- Job: squeeze a slit socket onto a drone's arm tube, so that the tube can't turn or slide, yet can be replaced.
- Datum: middle of the socket's clamping length; x outward along the arm.
- Socket: 43 mm outside (h8), 40.1 mm bore, from x = −14 to +14, slit on both sides.
- Tube inside it: 40 mm.
- A 3 mm spring pin goes in from above at x = 0, through to the tube.
- A lock collar, 58 mm outside with a 45.3 mm bore at its lip, slides back along the arm when unscrewed. This part must stop it at x = −14.
- Load: 275 N upward at x = 351 mm, with rotor vibration.
- Spray and washing.
- 4,000 a year.

The section is the same all along, so the band is sawn in 28 mm lengths from its own hollow aluminium extrusion. An ear on one side takes two M4 screws, 11 mm apart, across a 1.5 mm slit. The lower half of the ear is tapped, so no nuts are needed.

The slit must not close before the tube is held. Taking up 0.04 mm round the socket and 0.1 mm round the tube shortens the circumference by π × 0.14 = 0.44 mm, which leaves about 1 mm open. A bore left as extruded could be 0.3 mm oversize and use up another 0.9 mm. So it has 0.5 mm of stock a side, and is bored to 43.04 mm while the ring is still closed.

The 47 mm outside diameter stands 0.85 mm proud of the collar's lip all round, so the collar stops against the end face. A 3.1 mm hole on top lets the spring pin through.

CAD program (build123d, mm):

```python
"""Clamp band."""

import math
from build123d import *

UP = (Align.CENTER, Align.CENTER, Align.MIN)
DOWN = (Align.CENTER, Align.CENTER, Align.MAX)
EAR_HALF, EAR_SIDE, EAR_SEAT, SLIT = 8, 32, 4.5, 1.5
CLAMP_SIDE = 27
CLAMP_PITCH = 11
SLIT_SAW = 40
SLIT_SAW_SIDE = 38
TAIL_D = 43
BAND_LENGTH = 28
BAND_D = 47
BAND_BORE = TAIL_D + 0.04
CLOCK_PIN = (3, 5)  # spring pin, flush outside and in, so that a punch drives it through: diameter, length


def eared(d, low, high, root, side=EAR_SIDE):
    """A circle with an ear toward the sketch's -x, which is -y on the band."""
    with BuildSketch() as section:
        Circle(d / 2)
        with Locations((-side / 2, (low + high) / 2)):
            Rectangle(side, high - low)
        corners = section.vertices().filter_by(lambda v: v.X < -1 and min(abs(v.Y - low), abs(v.Y - high)) < 0.01).group_by(Axis.X)
        fillet(corners[0], 1.5)
        fillet(section.vertices().filter_by(lambda v: v.X < -1 and abs(v.Y) > 1 and abs(math.hypot(v.X, v.Y) - d / 2) < 0.01), root)
    return section.sketch


def saw_slit(x0, x1, side):
    """What the slitting saw takes out between two places of its centre."""
    with BuildPart() as slit:
        with BuildSketch(), Locations(((x0 + x1) / 2, side * SLIT_SAW_SIDE)):
            SlotCenterToCenter(x1 - x0, SLIT_SAW)
        extrude(amount=SLIT / 2, both=True)
    return slit.part


def clamp_screws(mid):
    return [(mid + s * CLAMP_PITCH / 2, -CLAMP_SIDE) for s in (-1, 1)]


def band_section(stock=0):
    with BuildSketch() as section:
        add(eared(BAND_D, -EAR_HALF, EAR_SEAT, 0.5))
        Circle(BAND_BORE / 2 - stock, mode=Mode.SUBTRACT)
    return section.sketch


with BuildPart() as band:
    extrude(Plane.YZ * band_section(), amount=BAND_LENGTH / 2, both=True)
    add(saw_slit(-BAND_LENGTH, BAND_LENGTH, -1), mode=Mode.SUBTRACT)
    with Locations(*clamp_screws(0)):
        Cylinder(2, 15, align=DOWN, mode=Mode.SUBTRACT)  # M4
        Cylinder(2.25, 15, align=UP, mode=Mode.SUBTRACT)
    Cylinder(CLOCK_PIN[0] / 2 + 0.05, BAND_D, align=UP, mode=Mode.SUBTRACT)

result = band.part
```
